Design the hour hand for a large quartz wall clock, 30,000 a year, in an ornate traditional style. It has to be pushed on at any angle, so that it can be lined up with twelve, and then stay there.

Datum is the step on the movement's hour tube. Above it the tube is acetal, 5.00 ±0.02 mm in diameter and 3 mm long; the step itself is 5.8 mm across. The tube is hollow, and a 3.2 mm shaft turns inside its 3.3 mm bore, which must not close up.

The dial's inner edge is at a 138 mm radius, and the hand should point to it without covering it. Screw heads reach up to 3.5 mm below the datum. The minute hand's balance weight passes 4.0 mm above it.

The movement is weak, so keep the hand light and its weight near balance.

Lightness points to thin sheet: the hand is stamped from 0.5 mm aluminium 5052-H32 and painted. Its tip ends at 126 mm, 12 mm short of the dial. A 24.6 mm ball on the tail, 63 mm behind the pivot, offsets part of the blade's weight.

A 0.5 mm edge alone would grip the tube poorly, so a collar 1.2 mm high is drawn from the sheet. The grip becomes 1.7 mm long, and the collar stands on the tube's step, which holds the hand square. The hand's top is then 1.7 mm above the step, 2.3 mm below the passing weight.

The bore is 4.96 mm, +0.01/-0.025. Against the tube's limits it is always tight, by 0.01 to 0.085 mm. Even the tightest fit takes up less than the 0.1 mm of play round the inner shaft. A round press fit also lets the hand go on at any angle. The push-on force is still to be tested.

The part in build123d (millimetres):

```python
"""Hour hand. z = 0 is the sheet's underside, 1.2 mm above the step on the hour tube."""

from build123d import *

TUBE_D = 5
HAND_T = 0.5
COLLAR_H, COLLAR_GRIP = 1.2, 0.04  # the hour hand's drawn collar, a press fit on the tube
HUB_R, BALL_R, BALL_X = 12.2, 12.3, -63
TAIL = [[(-55, 5), (-49, 3), (-44.5, 3.8), (-42, 6)], [(-42, 6), (-39.5, 3.3), (-34, 2.1), (-22, 1.9), (-10, 2.2)]]
HOUR_BLADE = [[(6, 10.4), (12, 6.8), (21, 3.3), (31, 2), (43, 3.5), (52, 6)], [(52, 6), (54.5, 4.5), (58, 4)],
              [(58, 4), (62, 9.5), (71, 14), (80, 9.8), (90, 4.8), (102, 1.9), (114, 1.1), (126, 0.8)]]
DOWN = (Align.CENTER, Align.CENTER, Align.MAX)


def hand_outline(blade):
    with BuildSketch() as outline:
        for curves in (TAIL, blade):
            with BuildLine():
                for points in curves:
                    Spline(points)
                    Spline([(x, -y) for x, y in points])
                for x, y in (curves[0][0], curves[-1][-1]):
                    Line((x, -y), (x, y))
            make_face()
        Circle(HUB_R)
        with Locations((BALL_X, 0)):
            Circle(BALL_R)
        fillet(outline.vertices(), 0.5)
    return outline.sketch


bore = TUBE_D - COLLAR_GRIP
with BuildPart() as hand:
    extrude(hand_outline(HOUR_BLADE), HAND_T, dir=(0, 0, 1))
    Cylinder((bore + HAND_T) / 2, COLLAR_H, align=DOWN)
    Hole(bore / 2)

result = hand.part
```
